To keep a pool robot upright as it sinks, each half of its lid needs at least 1.1 N of lift, high up and lasting through years at 5 m depth. The space is a flat-floored tray under the lid. It is 87 mm long between two screw bosses and 73 mm wide from the water duct to the tray's outer wall. The lid's skin above it slopes: there is 39 mm of height beside the duct and 25 mm at the outer wall. The tray floods. Two per robot, 120,000 a year.

A hollow float could leak and fill, and nobody would notice. Closed-cell foam keeps its lift even when it is nicked, so I mould a block from a weighed charge, which also sets its density.

The block is 84 x 68 mm with corners of 8 mm radius. Its top slopes like the lid, from 34 mm beside the duct to 20 mm outside, and leaves about 5 mm for swelling and for spread in the lid. That makes 0.15 litres. At 0.11 g/cm³ the lift is 0.15 x 0.89 x 9.81 = 1.3 N.

The same piece serves both sides when turned half round, so one mould is enough. The flat base is glued to the tray. Half a bar at 5 m will squeeze the foam a little, and its lift after long soaking has to be tested.

The model, in CadQuery:

```python
"""Lid float."""

import cadquery as cq

LID_FLOAT = (42, 34, 34, 20)

half, wide, inner, outer = LID_FLOAT

foam = (
    cq.Workplane("XY")
    .placeSketch(cq.Sketch().rect(2 * half, 2 * wide).vertices().fillet(8))
    .extrude(inner, taper=1)
)

slope = (
    cq.Workplane("YZ")
    .polyline([(-wide, inner), (wide, outer), (wide + 1, inner + 1), (-wide - 1, inner + 1)])
    .close()
    .extrude(half + 1, both=True)
)

result = foam.cut(slope)
```
